We need the cover that closes a one-seat multicopter's body behind the cockpit. Satellite and 2.4 GHz antennas sit under it and must receive through it. Datum: floor, under the centre of thrust, y forward.

It sits on the hull's rim: height 474 back to y −430, then rising 1 in 2. Half width is about 407 at y −62, 373 at −241, 343 at −413, 297 at −576 and 158 at −716, closing at −833. It meets the side fairings at y −40; they reach 16 under its front edges. Strips 2 thick, bonded inside the hull's rim back to y −720, reach 16 up behind the cover's lower edge as a land for the glue. The cockpit opening has corners at (±312, −85), (±240, −235), (±110, −380), with radii 300, 400, 170. The headrest ends at y −358, height 876.

An arm 40 wide and 50 high, underside at 494, leaves each side through (±365, −138), 114° from the nose; it flexes. Its outer root bolt, at (±329, −122), must be reachable from above. Load: own weight at 1.7 g, and air. Six a year.

The antennas rule out carbon and metal, so the shell is glass cloth in cast polyurethane. It carries only itself and the air, and 1.6 mm is enough. At six a year, one mould with the edges routed afterwards costs less than matched tooling for a shell this size.

The top rises to about 930 mm at the back of the cockpit, so the headrest is faired in, and falls from there to the tail. The outside stands 0.8 mm proud of the hull, so the lower edge works as a drip edge. A 0.15 mm gap over the rim and to the strips behind it leaves room for adhesive. The strips give the joint its width, as only 0.8 mm of the wall stands on the rim itself.

Each arm leaves through a notch 62 mm wide, open at the rim. That gives 11 mm on either side of the tube, so a flexing arm doesn't load the shell, and the fairing can be lowered over arms already in place. A 22 mm hole over each outer root bolt lets the bolt be drawn without lifting the fairing; a rubber plug closes it.

The model, in build123d:

```python
"""Tail fairing."""

import math
from functools import cache
from build123d import *

LOW, HIGH = 474, 494
ARMS = [("Front", 520, 1100, 26, LOW), ("Side", 985, 410, 69.5, HIGH), ("Side", 957, -402, 114, HIGH), ("Rear", 405, -1030, 158.5, LOW)]
SPAR_END = {"Front": 730, "Side": 770, "Rear": 770}
ROOT_BOLTS = (18, 82)
DECK_WALL = 1.6
DECK_PROUD = 0.8  # the deck stands out over the hull's rim as a drip edge
BOND = 0.15  # glue line
RIM_Z = LOW
TAIL_Y, TAIL_RISE = -430, 0.5  # behind here the rim climbs toward the tail
TAIL_SEAM = -40
BOLT_PLUG = (22, 0, 26, 1.5)  # over the side arms' outer root bolts: hole, bore, flange and its thickness
NOTCH_W = 62
NOTCH_R = 11
NOTCH_END = {0: 610, 2: 648}
COCKPIT = [(95, 440, 190), (298, 280, 110), (330, 70, 500), (312, -85, 300), (240, -235, 400), (110, -380, 170)]
SIDES = (1, -1)
FAR = 3000
RIM = [(0, 1272, 474), (52, 1268, 474), (80, 1220, 474), (128, 930, 474), (273, 660, 474), (324, 571, 474), (399, 370, 474), (425, 150, 474), (412, -70, 474), (372, -240, 474), (340, -414, 474), (325, -580, 549), (143, -722, 620), (52, -830, 674), (0, -834, 676)]
HULL_LOOPS = [  # from the flat belly up to the rim
    [(0, 615, 85), (110, 615, 85), (135, 610, 85), (190, 580, 85), (261, 540, 85), (284, 518, 85), (307, 381, 85), (310, 200, 85), (305, 80, 85), (300, 50, 85), (295, 20, 85), (290, -5, 85), (270, -10, 85), (130, -10, 85), (0, -10, 85)],
    [(0, 665, 85), (130, 665, 85), (155, 659, 85), (210, 614, 85), (273, 561, 85), (295, 531, 85), (333, 383, 85), (345, 190, 85), (335, 40, 85), (328, 0, 85), (320, -31, 85), (312, -51, 85), (290, -53, 85), (140, -55, 85), (0, -55, 85)],
    [(0, 700, 85), (140, 700, 85), (168, 692, 85), (223, 633, 85), (279, 577, 85), (304, 544, 85), (357, 384, 86), (372, 180, 88), (358, 20, 92), (340, -79, 100), (323, -249, 132), (299, -392, 159), (289, -400, 164), (141, -398, 163), (0, -375, 156)],
    [(0, 738, 110), (136, 738, 110), (164, 724, 110), (224, 656, 109), (292, 593, 104), (323, 555, 100), (375, 381, 111), (392, 170, 120), (378, 10, 126), (351, -100, 132), (332, -270, 156), (319, -414, 183), (288, -430, 168), (140, -431, 173), (0, -433, 169)],
    [(0, 840, 182), (116, 840, 182), (141, 819, 182), (206, 708, 183), (279, 615, 181), (319, 563, 175), (381, 380, 181), (404, 165, 184), (390, -10, 186), (358, -150, 190), (331, -312, 194), (319, -428, 197), (290, -442, 196), (135, -440, 196), (0, -440, 196)],
    [(0, 975, 275), (90, 975, 275), (113, 945, 275), (167, 780, 275), (279, 634, 275), (319, 565, 275), (388, 376, 275), (412, 160, 275), (398, -35, 275), (364, -190, 275), (335, -361, 278), (305, -453, 280), (262, -462, 284), (125, -464, 288), (0, -464, 288)],
    [(0, 1030, 312), (76, 1030, 312), (101, 996, 312), (152, 810, 312), (278, 640, 312), (320, 567, 312), (390, 375, 312), (415, 158, 312), (401, -45, 312), (366, -205, 312), (334, -385, 308), (304, -497, 306), (248, -518, 306), (120, -515, 310), (0, -500, 312)],
    [(0, 1125, 380), (58, 1123, 380), (82, 1083, 380), (127, 865, 380), (274, 650, 380), (322, 568, 380), (394, 373, 380), (420, 155, 380), (406, -60, 380), (369, -228, 380), (334, -404, 372), (312, -576, 362), (229, -635, 362), (110, -650, 366), (0, -645, 368)],
    [(0, 1222, 446), (50, 1219, 446), (72, 1174, 446), (117, 912, 446), (273, 657, 446), (324, 570, 446), (397, 371, 446), (424, 151, 446), (410, -68, 446), (371, -238, 446), (336, -411, 440), (319, -582, 465), (171, -687, 505), (70, -758, 535), (0, -762, 536)],
    RIM]
DECK_LOOPS = [  # from the rim up; the last loops lie in the cockpit opening and only shape the forming tool
    RIM,
    [(0, 1270, 494), (51, 1266, 494), (78, 1219, 494), (127, 930, 494), (269, 658, 495), (318, 569, 495), (391, 368, 498), (421, 150, 500), (409, -70, 500), (370, -240, 500), (337, -412, 502), (317, -574, 570), (141, -717, 640), (52, -824, 692), (0, -828, 694)],
    [(0, 1245, 508), (48, 1242, 508), (76, 1198, 509), (128, 918, 514), (259, 652, 518), (302, 561, 520), (373, 366, 526), (412, 150, 530), (402, -70, 530), (366, -236, 530), (330, -405, 532), (296, -558, 592), (138, -706, 657), (52, -812, 706), (0, -816, 708)],
    [(0, 1085, 574), (46, 1083, 572), (88, 1040, 566), (150, 845, 572), (246, 630, 576), (285, 540, 580), (345, 355, 585), (385, 150, 585), (380, -65, 585), (350, -220, 585), (306, -381, 598), (252, -526, 643), (132, -667, 697), (52, -770, 733), (0, -774, 735)],
    [(0, 835, 672), (52, 833, 669), (104, 796, 660), (168, 688, 662), (238, 540, 666), (268, 445, 668), (312, 280, 660), (345, 150, 603), (345, -50, 603), (308, -170, 632), (262, -320, 685), (210, -465, 728), (130, -600, 768), (55, -675, 792), (0, -680, 795)],
    [(0, 612, 796), (48, 610, 794), (100, 586, 784), (150, 532, 777), (196, 455, 775), (224, 380, 770), (266, 255, 738), (300, 130, 625), (300, -40, 615), (260, -160, 685), (208, -290, 788), (165, -415, 832), (108, -500, 864), (50, -542, 882), (0, -545, 885)],
    [(0, 420, 892), (34, 418, 891), (68, 404, 885), (100, 374, 874), (130, 334, 860), (155, 290, 840), (182, 210, 785), (200, 105, 650), (200, -30, 635), (172, -150, 735), (130, -255, 865), (98, -325, 918), (62, -365, 940), (30, -378, 947), (0, -380, 948)],
    [(0, 200, 860), (18, 200, 860), (36, 196, 858), (54, 186, 852), (70, 170, 842), (82, 150, 826), (94, 110, 790), (100, 55, 730), (100, -20, 725), (88, -85, 780), (70, -145, 860), (52, -190, 900), (34, -215, 916), (17, -223, 920), (0, -225, 920)],
    [(0, 100, 800), (8, 100, 800), (15, 98, 800), (22, 93, 800), (30, 85, 800), (36, 75, 800), (44, 55, 800), (50, 28, 800), (50, -10, 800), (42, -42, 800), (31, -72, 800), (22, -95, 800), (14, -107, 800), (7, -111, 800), (0, -112, 800)],
]


def sin(angle):
    return math.sin(math.radians(angle))


def tan(angle):
    return math.tan(math.radians(angle))


def corner(before, at, after, radius):
    """Start, middle and end of the arc that rounds a corner."""
    u, v = (before - at).normalized(), (after - at).normalized()
    half = u.get_angle(v) / 2
    return at + u * (radius / tan(half)), at + (u + v).normalized() * (radius / sin(half) - radius), at + v * (radius / tan(half))


def path(points, radii, closed=False):
    """Straights between the points, with each corner rounded by its radius."""
    points, count = [Vector(p) for p in points], len(points)
    turns = [corner(points[k - 1], p, points[(k + 1) % count], r) if r else (p, None, p) for k, (p, r) in enumerate(zip(points, radii))]
    edges = []
    for k, (start, middle, end) in enumerate(turns):
        if middle is not None:
            edges.append(Edge.make_three_point_arc(start, middle, end))
        if closed or k < count - 1:
            edges.append(Edge.make_line(end, turns[(k + 1) % count][0]))
    return Wire(edges)


def outline(corners):
    """A face from corners (x, y, radius), looking up."""
    if sum(a[0] * b[1] - b[0] * a[1] for a, b in zip(corners, corners[1:] + corners[:1])) < 0:
        corners = corners[::-1]
    return Face(path([c[:2] for c in corners], [c[2] for c in corners], closed=True))


def both_sides(half):
    return outline(half + [(-x, y, r) for x, y, r in half[::-1]])


def facing(at, way):
    """A place whose z points that way."""
    return Plane(at, z_dir=way).location


def holes(places, diameter, deep, out=1.0):
    """Drills at places whose z points out of the work."""
    return [place * Solid.make_cylinder(diameter / 2, deep + out, Plane.XY.offset(-deep)) for place in places]


def prism(face, low, high):
    return Solid.extrude(Pos(0, 0, low) * face, (0, 0, high - low))


def arm_place(k, side=1):
    """On the inboard rotor's axis, level with the tube's underside; x points outward."""
    _, x, y, bearing, z = ARMS[k]
    return Location((side * x, y, z), (0, 0, 90 - side * bearing))


def refine(points, steps, closed):
    """Points on the cubic B-spline that the given points guide."""
    spans = len(points) - (not closed)
    points = [points[-1], *points, *points[:2]] if closed else [onward(points[0], points[1]), *points, onward(points[-1], points[-2])]
    fine = []
    for k in range(spans * steps + (not closed)):
        span = min(k // steps, spans - 1)
        t = k / steps - span
        weights = ((1 - t) ** 3, 3 * t**3 - 6 * t**2 + 4, -3 * t**3 + 3 * t**2 + 3 * t + 1, t**3)
        fine.append(tuple(sum(w * p[i] for w, p in zip(weights, points[span:])) / 6 for i in range(3)))
    return fine


def onward(last, before):
    return tuple(2 * a - b for a, b in zip(last, before))


@cache
def sections(skin, out):
    """Closed curves round the hull or the deck, from its flat middle to a little past the rim, so far outside the lines."""
    loops, sense, steps, fine = {"hull": HULL_LOOPS, "deck": DECK_LOOPS[::-1]}[skin], {"hull": -1, "deck": 1}[skin], 3, 4
    loops = loops + [[onward(p, q) for p, q in zip(loops[-1], loops[-2])]]
    rounds = [refine(loop + [(-x, y, z) for x, y, z in loop[-2:0:-1]], steps * fine, True) for loop in loops]
    ribs = [refine(rib, steps * fine, False) for rib in zip(*rounds)]
    curves, last = [], len(ribs[0]) - 1
    for j in range(0, last + 1, fine):
        points = []
        for i in range(0, len(ribs), fine):
            across = Vector(ribs[i + 1][j]) - Vector(ribs[i - 1][j])
            along = Vector(ribs[i][min(j + 1, last)]) - Vector(ribs[i][max(j - 1, 0)])
            points.append(Vector(ribs[i][j]) + across.cross(along).normalized() * (sense * out))
        if j == 0:
            points = [Vector(p.X, p.Y, loops[0][0][2] + sense * out) for p in points]
        curves.append(points)
    return curves


def handles(a, b, c, d):
    """The guide points of the cubic through four points."""
    return [a, (b * 18 - a * 5 - c * 9 + d * 2) / 6, (c * 18 - d * 5 - b * 9 + a * 2) / 6, d]


def spans(curve):
    return [handles(*(curve + curve[:1])[k:k + 4]) for k in range(0, len(curve), 3)]


def ring(curve):
    return Wire([Edge.make_bezier(*span) for span in spans(curve)])


def band(first, second):
    return [Face.make_bezier_surface([a, b]) for a, b in zip(spans(first), spans(second))]


@cache
def surface(skin, out):
    """The side, as smooth patches through the sections, and the flat middle."""
    curves = sections(skin, out)
    nets = [net for k in range(0, len(curves) - 1, 3) for net in zip(*map(spans, curves[k:k + 4]))]
    return [Face.make_bezier_surface([handles(*rib) for rib in zip(*net)]) for net in nets] + [Face(ring(curves[0]))]


def sewn(faces):
    return Solid(Shell(faces)).fix()


@cache
def skin_shell(skin, out, wall):
    return sewn(surface(skin, out) + surface(skin, out - wall) + band(sections(skin, out)[-1], sections(skin, out - wall)[-1]))


@cache
def skin_solid(skin, out):
    """All that the skin encloses, with a skirt that runs on past the rim to a flat end."""
    edge = sections(skin, out)[-1]
    end = [Vector(p.X, p.Y, {"hull": 900, "deck": 400}[skin]) for p in edge]
    return sewn(surface(skin, out) + band(edge, end) + [Face(ring(end))])


def beyond_rim(way, past=0.0):
    """All that lies above (1) or below (-1) the two planes of the rim."""
    z = RIM_Z + way * past
    side_view = outline([(FAR, z, 0), (TAIL_Y, z, 0), (TAIL_Y - FAR / 2, z + FAR / 2 * TAIL_RISE, 0), (TAIL_Y - FAR / 2, way * FAR, 0), (FAR, way * FAR, 0)])
    return Solid.extrude(Plane.YZ.offset(-FAR / 2) * side_view, (FAR, 0, 0))


@cache
def on_skin(skin, out, start, way):
    """Where a line from outside meets the skin; z points out."""
    hits = skin_solid(skin, out).find_intersection_points(Axis(start, way))
    at, normal = min(hits, key=lambda hit: (hit[0] - Vector(start)).length)
    return facing(at, -normal if normal.dot(Vector(way)) > 0 else normal)


def notch(k, side):
    """Where arm k leaves the body, seen from above."""
    end, half = -NOTCH_END[k], NOTCH_W / 2
    place = arm_place(k, side)
    return Pos(0, 0, -place.position.Z) * place * outline([(end, -half, NOTCH_R), (end + 160, -half, NOTCH_R), (end + 160, half, NOTCH_R), (end, half, NOTCH_R)])


def bolt_plug_place(k, side):
    """On the deck, over a side arm's outer root bolt."""
    x, y, _ = (arm_place(k, side) * Pos(ROOT_BOLTS[1] - SPAR_END["Side"], 0)).position
    return on_skin("deck", DECK_PROUD, (x, y, FAR), (0, 0, -1))


def slab(rear, front, low=0):
    return Solid.make_box(FAR, front - rear, FAR, Plane((-FAR / 2, rear, low)))


def deck_between(rear, front, notches, wall=DECK_WALL):
    """A length of the deck, open at the cockpit and notched for some of the arms."""
    with BuildPart() as deck:
        add(skin_shell("deck", DECK_PROUD, wall))
        add(slab(rear, front), mode=Mode.INTERSECT)
        add(beyond_rim(-1, -BOND), mode=Mode.SUBTRACT)
        add(prism(both_sides(COCKPIT), 0, FAR), mode=Mode.SUBTRACT)
        for k in notches:
            add([prism(notch(k, side), 0, FAR) for side in SIDES], mode=Mode.SUBTRACT)
    return deck.part


with BuildPart() as fairing:
    add(deck_between(-FAR, TAIL_SEAM, [2]))
    add(holes([bolt_plug_place(2, side) for side in SIDES], BOLT_PLUG[0], 8, 4), mode=Mode.SUBTRACT)

result = fairing.part
```
